- Bracket that carries the lower edge of a street sweeper's plastic side panel, and the apron below it, on the steel frame. Four per machine, 800 a year.
- Datum: root edge x = 0, centreline y = 0, top face z = 0.
- Frame: two of the four lie under a 40 mm wide rail, from x = 0 to 40; the other two butt against an upright steel wall at x = 0.
- Side panel: its rib rests on the top face. An M6 screw from below, with an 18 mm washer, enters that rib at x = 95. It must be free to move 1 mm in x and 3 mm in y.
- Apron: its rib is pulled up against the underside by an M6 screw that threads into this part at x = 125.
- Load: 400 N downward at x = 125, from a person leaning on the shell.
- Room: the panel's inside begins at x = 170.
- Wet, with road salt.

One flat shape serves all four places, because both the rail and the wall can take a weld at the same root. I cut it by laser from 8 mm S235, tap it, weld it in and powder coat it with the frame, with a plug in the M6 thread to keep the powder out.

The plate is 140 x 50 mm. The wall-mounted pair is the worst case: 400 N x 125 mm is 50 N m, and 50 x 8²/6 = 533 mm³, which gives 94 MPa at the root. Eight millimetres also gives the apron's M6 screw a full thread without a nut, so that it can be fitted from below with one tool.

The panel's screw passes through a slot 9 mm wide and 15 mm long. An M6 screw can move 1.5 mm across it and 4.5 mm along it, which covers the asked play. The 18 mm washer still spans the slot's width. The thread is 15 mm from the free end, and the outer corners have a 2 mm radius.

The part in CadQuery (millimetres):

```python
"""Outrigger. Here z = 0 is the underside; the top face, the brief's datum, is at z = 8."""

import cadquery as cq

RIB_HOLE = 9
RIB_FLOAT = 3
OUTRIGGER_HOLES = (95, 125)

THICK = 8

result = (
    cq.Workplane("XY")
    .box(140, 50, THICK, centered=(False, True, False))
    .edges("|Z")
    .fillet(2)
    .faces(">Z")
    .workplane(origin=(OUTRIGGER_HOLES[1], 0, 0))
    .hole(6)
    .faces(">Z")
    .workplane(origin=(OUTRIGGER_HOLES[0], 0, 0))
    .slot2D(RIB_HOLE + 2 * RIB_FLOAT, RIB_HOLE, 90)
    .cutThruAll()
)
```
